A robot joint needs a cable way through its middle that turns with the output, at 30 rpm, inside a rotor at 3,000 rpm. Distances run back from the output flange's rear face.
- Flange: 20 bore, 7 deep ahead of that face, with a 1 mm O-ring at its mouth; four M2.5 threads on a 27 circle.
- Rotor bore: 38 from 1.5, with screw heads in it from 5; 22 from 7.5 to 80.
- A seal fixed in the rotor, for a 21 shaft, runs on the tube from 11.5 to 15.5.
- An encoder ring's carrier, 20.03 bore, must stop at 84.4, behind a 0.5 shim. Two M2.5 set screws at 88.9, 90° apart, hold it; one must fix its angle.
- A 20 bore bearing from 92.7 to 96.7, a 20 seal from 97.2 to 101.2; the cover ends at 102.
- A 15 mm cable bundle passes through. 1,000 a year.

Between a 15 bundle and a 22 rotor bore there is little room for a wall. The bore is 17 and the outside 21, which leaves a 2 mm wall and 0.5 to the rotor. C45 suits this: it is stiff at that wall, and it can be hardened where the rotor's seal runs at π × 0.021 × 50 = 3.3 m/s.

The tube is turned solid against the tailstock, drilled through, hardened under that seal, and ground in one holding so that seal track and bearing journal share an axis.

A 34 collar, 2 thick, takes the four screws, and a 19.97 nose centres the tube in the flange. At 83.9 the diameter steps from 21 to 19.99. That step is the encoder carrier's stop, and a 19.6 relief beside it lets the shim sit flat. A flat 0.3 deep under one set screw fixes the carrier's angle and leaves 1.2 of wall.

The tube ends at 103, 1 beyond the cover, and its mouth is rounded by 1 for the cables.

The model, in FreeCAD:

```python
"""Output tube. The part's z = 0 is the output flange's rear face; Z_... are stations from the flange's front face, 8 ahead of it."""

import math
import FreeCAD as App
import Part
from FreeCAD import Vector

BORE_D = 17
RING_L = 18.5
BRIM_L = 3
PLATE_L = 4.2
HOUSING_L = 34.5
BAND_L = 7.5
COVER_L = 20
Z_RING = 18
Z_BRIM = Z_RING + RING_L
Z_PLATE = Z_BRIM + BRIM_L
Z_HOUSING = Z_PLATE + PLATE_L
Z_BAND = Z_HOUSING + HOUSING_L
Z_COVER = Z_BAND + BAND_L
Z_REAR = Z_COVER + COVER_L
SEAM, EDGE, LEAD = 0.3, 0.2, 0.5  # chamfers: at a seam, on a broken edge, as a lead-in
FLANGE_LIP = 1  # the tube begins behind it
CLEAR = {2: 2.4, 2.5: 2.9, 3: 3.4, 4: 4.5}
SLIP = 0.03
TIGHT = 0.01
Z_SPLINE = 8
TUBE_BEARING = (20, 27, 4)
TUBE_SEAL = (21, 27, 4)
COVER_SEAL = (20, 26, 4)
COVER_WALL = 4.5
COVER_LIP = 0.8
Z_FLOOR = Z_REAR - COVER_WALL
Z_COVER_SEAL = Z_FLOOR + TUBE_BEARING[2]
Z_END = Z_COVER_SEAL + COVER_SEAL[2] + COVER_LIP
TUBE_D, COLLAR_D, COLLAR_T = TUBE_BEARING[0], 34, 2
TUBE_SCREW_R = 13.5
TUBE_SCREWS = range(0, 360, 90)
FLAT_DEPTH, FLAT_W = 0.3, 5  # for the encoder carrier's set screw
TUBE_LAND = TUBE_SEAL[0]  # hardened under the seal; its end is the shoulder that the encoder carrier stops on
RELIEF_D, RELIEF_W = 19.6, 0.9  # at that shoulder
TUBE_PROUD, MOUTH_R = 1, 1  # the tube ends behind the cover, rounded for the user's cables
MAGNET_T = 1.5
READ_GAP = 0.4
CHIP_T = 0.9
SET_SCREW_AT = 3.4
ENCODER_T = 1
STANDOFF_L = 4
Z_ENCODER = Z_COVER + STANDOFF_L
Z_OUTPUT_CARRIER = Z_ENCODER + ENCODER_T + CHIP_T + READ_GAP + MAGNET_T
CARRIER_PILOT_L = 1.1
SHIM_T = 0.5
Z_SHOULDER = Z_OUTPUT_CARRIER - CARRIER_PILOT_L - SHIM_T
TUBE_NOSE, TUBE_END = FLANGE_LIP + 0.1 - Z_SPLINE, Z_END + TUBE_PROUD - Z_SPLINE
SHOULDER_AT, FLAT_AT, TUBE_JOURNAL = Z_SHOULDER - Z_SPLINE, Z_OUTPUT_CARRIER + SET_SCREW_AT - Z_SPLINE, TUBE_D - TIGHT
TUBE_SECTION = (  # z = 0 on the flange's back
    [(TUBE_D - SLIP, TUBE_NOSE, SEAM), (TUBE_D - SLIP, 0), (COLLAR_D, 0, EDGE), (COLLAR_D, COLLAR_T, EDGE), (TUBE_LAND, COLLAR_T, LEAD),
     (TUBE_LAND, SHOULDER_AT, EDGE), (TUBE_JOURNAL, SHOULDER_AT), (TUBE_JOURNAL, TUBE_END, SEAM)],
    [(BORE_D, TUBE_NOSE, 0.4), (BORE_D, TUBE_END)])


def polar(r, angle):
    return r * math.cos(math.radians(angle)), r * math.sin(math.radians(angle))


def half(section):
    """The face that is revolved, with the chamfers cut."""
    outside, inside = section
    loop = [*outside, *reversed(inside)]
    points = []
    for k, (d, z, *chamfered) in enumerate(loop):
        here = Vector(d / 2, 0, z)
        beside = [Vector(n[0] / 2, 0, n[1]) for n in (loop[k - 1], loop[(k + 1) % len(loop)])]
        points += [here + (n - here).normalize() * chamfered[0] for n in beside] if chamfered else [here]
    return Part.Face(Part.makePolygon(points + points[:1]))


def annulus(bore, d, height, z=0):
    at = Vector(0, 0, z)
    return Part.makeCylinder(d / 2, height, at).cut(Part.makeCylinder(bore / 2, height, at))


tube = half(TUBE_SECTION).revolve(Vector(0, 0, 0), Vector(0, 0, 1), 360)
mouth = [e for e in tube.Edges
         if isinstance(e.Curve, Part.Circle)
         and abs(e.Curve.Radius - BORE_D / 2) < 1e-4
         and abs(e.Curve.Center.z - TUBE_END) < 1e-4]
tube = tube.makeFillet(MOUTH_R, mouth)

relief = annulus(RELIEF_D, TUBE_LAND, RELIEF_W, SHOULDER_AT)
holes = [Part.makeCylinder(CLEAR[2.5] / 2, COLLAR_T + 2, Vector(*polar(TUBE_SCREW_R, a), -1)) for a in TUBE_SCREWS]
flat = Part.makeBox(2 * FLAT_DEPTH, TUBE_D, FLAT_W,
                    Vector(TUBE_D / 2 - FLAT_DEPTH, -TUBE_D / 2, FLAT_AT - FLAT_W / 2))
for tool in [relief, *holes, flat]:
    tube = tube.cut(tool)

result = tube.removeSplitter()
Part.show(result)
```
